- Joins both hip drives of a walking exoskeleton to the spine that carries its back unit. 200 a year.
- Datum: midway between the hip axes, on the front face; x up, y sideways, z to the rear.
- Gears on the front at (0, ±95): 90 mm pilot, 2 mm deep; eight M5 on a 106 circle.
- Their motors behind, in line: mounting face at z = 14, body 92 across, 32 mm pilot, four M4 on a 72 circle.
- Spine on the front, 100 wide, x = 110 to 190: M8 at (122, ±38) and (178, ±38), 8 mm dowels at (150, ±38).
- Behind: circuit boards on M3 at (0, ±34) and (20, ±34); a cover on M4 at (0, ±148) and (100, ±42).
- Cables: two 7 mm bundles come through from the spine at (150, 0) and leave forward at (76, ±20) through grommets for a 6 mm web; thin leads pass at (-29, 0).
- Each gear brings 350 Nm about its axis and up to 450 Nm of tilting.

Both gears, both motors and the spine need faces true to each other, so I mill one plate of 7075-T6, 20 mm thick, and anodise it. It is a T: two round ends of 60 mm radius and a neck 100 mm wide up to the spine.

Each motor sits in a recess 6 mm deep, which puts its face at z = 14. Its M4 screws go in from the front, under the gear, so the motor is fitted first. The gear's M5 screws come from behind, outside the motor, with their heads sunk to 5 mm from the front face.

A front pocket, 60 mm wide and 11 mm deep, saves weight between the gears and leaves a 9 mm web. The neck is weakest just above the grommet holes, where the pocket leaves two rails 20 mm square and the web. If all 450 Nm bent it there, it would see about 140 MPa, under a third of the alloy's yield strength. Round the grommets the web is thinned to 6 mm.

CAD program (build123d, mm):

```python
"""Pelvis plate. x is up, z to the rear."""

import math
from build123d import *

PIVOT_X = 95
PITCH = {3: 0.5, 4: 0.7, 5: 0.8, 6: 1, 8: 1.25, 10: 1.5}
CORE = {3: 2.5, 4: 3.3, 5: 4.2, 6: 5, 8: 6.8, 10: 8.5}
CLEAR = {3: 3.4, 4: 4.5, 5: 5.5, 6: 6.6, 8: 9, 10: 11}
SEAT = {3: 6.5, 4: 8, 5: 9.5, 6: 11, 8: 14.5}
LEAD_IN = 0.5
GEAR_R = 60
GEAR_PILOT = 90
CASE_CIRCLE = 106
MOTOR_R = 46
MOTOR_PILOT = 32
MOTOR_CIRCLE = 72
SEAT_T, MOTOR_SEAT = 20, 14  # a coaxial drive's plate, and the level of its motor
GROMMET_D = 14
GROMMET_T = 6
NECK_HALF, SPINE_Z = 50, (110, 190)
SPINE_MID = sum(SPINE_Z) / 2
SPINE_BOLTS, SPINE_PINS = [(x, z) for x in (-38, 38) for z in (122, 178)], [(-38, SPINE_MID), (38, SPINE_MID)]
PELVIS_WIRE_HOLE, PELVIS_LEAD_HOLE, PELVIS_COVER_SCREWS = (76, 20), (-29, 0), [(0, 148), (0, -148), (100, 42), (100, -42)]
DRIVER_HOLES = [(u, v) for u in (-34, 34) for v in (-10, 10)]
PELVIS_BOARD = 10
ORIGIN = [(0, 0)]
CUT = Mode.SUBTRACT


def polar(r, angle):
    return r * math.cos(math.radians(angle)), r * math.sin(math.radians(angle))


def circle_of(d, count, start=0):
    return [polar(d / 2, start + 360 * k / count) for k in range(count)]


def both(points):
    """The points, and their mirror images across the x axis."""
    return [(x, s * y) for x, y in points for s in (1, -1)]


def symmetric(half):
    """A closed outline from its side above the x axis."""
    return [*half, *((x, -y, *r) for x, y, *r in reversed(half))]


def outline(points):
    """A face through corners (x, y) or (x, y, radius)."""
    face = Face(Wire.make_polygon([p[:2] for p in points]))
    for x, y, r in (p for p in points if len(p) > 2):
        face = face.fillet_2d(r, [face.vertices().sort_by_distance((x, y, 0))[0]])
    return face if face.normal_at().Z > 0 else -face


def prism(shape, z0, z1, on=Plane.XY, mode=Mode.ADD):
    """Extrudes a face, or an outline's corners, between two heights over a plane."""
    face = outline(shape) if isinstance(shape, list) else shape
    extrude(on.offset(z0) * face, z1 - z0, dir=on.z_dir, mode=mode)


def rectangle(x0, x1, y0, y1, r=0):
    return [(x, y, r) if r else (x, y) for x, y in ((x0, y0), (x1, y0), (x1, y1), (x0, y1))]


def block(x0, x1, y0, y1, z0, z1, r=0, on=Plane.XY, mode=Mode.ADD):
    prism(rectangle(x0, x1, y0, y1, r), z0, z1, on, mode)


def rods(d, z0, z1, at=ORIGIN, on=Plane.XY):
    return [on * Solid.make_cylinder(d / 2, abs(z1 - z0), Plane((x, y, min(z0, z1)))) for x, y in at]


def boss(d, z0, z1, at=ORIGIN, on=Plane.XY):
    add(rods(d, z0, z1, at, on))


def bore(d, z0, z1, at=ORIGIN, on=Plane.XY):
    add(rods(d, z0, z1, at, on), mode=CUT)


def cone(d0, z0, d1, z1, at=ORIGIN, on=Plane.XY):
    add([on * Solid.make_cone(d0 / 2, d1 / 2, abs(z1 - z0), Plane((x, y, z0), z_dir=(0, 0, z1 - z0))) for x, y in at], mode=CUT)


def seat(d, mouth, floor, at=ORIGIN, on=Plane.XY):
    """A bore that takes a pilot or a bearing, with its lead-in."""
    bore(d, mouth, floor, at, on)
    cone(d + 2 * LEAD_IN, mouth, d, mouth + math.copysign(LEAD_IN, floor - mouth), at, on)


def tap(m, mouth, end, at=ORIGIN, on=Plane.XY):
    """A blind thread, drilled three pitches deeper."""
    bore(m, mouth, end, at, on)
    bore(CORE[m], mouth, end + math.copysign(3 * PITCH[m], end - mouth), at, on)


def counterbore(m, mouth, head, end, at=ORIGIN, on=Plane.XY):
    bore(CLEAR[m], mouth, end, at, on)
    bore(SEAT[m], mouth, head, at, on)


def swapped(points):
    return [(b, a) for a, b in points]


CASE_HOLES = circle_of(CASE_CIRCLE, 8, 22.5)
MOTOR_HOLES = circle_of(MOTOR_CIRCLE, 4)


def coaxial_seat(y=0):
    """A gear on one face of a plate and its motor on the other."""
    on = Plane((0, y, 0))
    seat(GEAR_PILOT, 0, 2, on=on)
    counterbore(5, SEAT_T, 5, 0, CASE_HOLES, on)
    bore(2 * MOTOR_R + 0.6, MOTOR_SEAT, SEAT_T, on=on)
    seat(MOTOR_PILOT, MOTOR_SEAT, 0, on=on)
    counterbore(4, 2, 8, MOTOR_SEAT, MOTOR_HOLES, on)


def board_holes(x):
    return [(x + v, u) for u, v in DRIVER_HOLES]


with BuildPart() as part:
    prism(symmetric([(-GEAR_R, PIVOT_X), (GEAR_R, PIVOT_X), (GEAR_R, NECK_HALF, 30), (SPINE_Z[1], NECK_HALF, 8)]), 0, SEAT_T)
    boss(2 * GEAR_R, 0, SEAT_T, both([(0, PIVOT_X)]))
    for y in (PIVOT_X, -PIVOT_X):
        coaxial_seat(y)
    block(-38, 102, -30, 30, 0, 11, r=9, mode=CUT)
    bore(GROMMET_D, 0, SEAT_T, both([PELVIS_WIRE_HOLE]))
    bore(GROMMET_D + 4, 0, SEAT_T - GROMMET_T, both([PELVIS_WIRE_HOLE]))
    bore(12, 0, SEAT_T, [PELVIS_LEAD_HOLE])
    bore(25, 0, SEAT_T, [(SPINE_MID, 0)])
    counterbore(8, SEAT_T, 11, 0, swapped(SPINE_BOLTS))
    bore(8.02, 0, SEAT_T, swapped(SPINE_PINS))
    tap(3, SEAT_T, SEAT_T - 9.5, board_holes(PELVIS_BOARD))
    tap(4, SEAT_T, SEAT_T - 8.5, PELVIS_COVER_SCREWS)

result = part.part
```
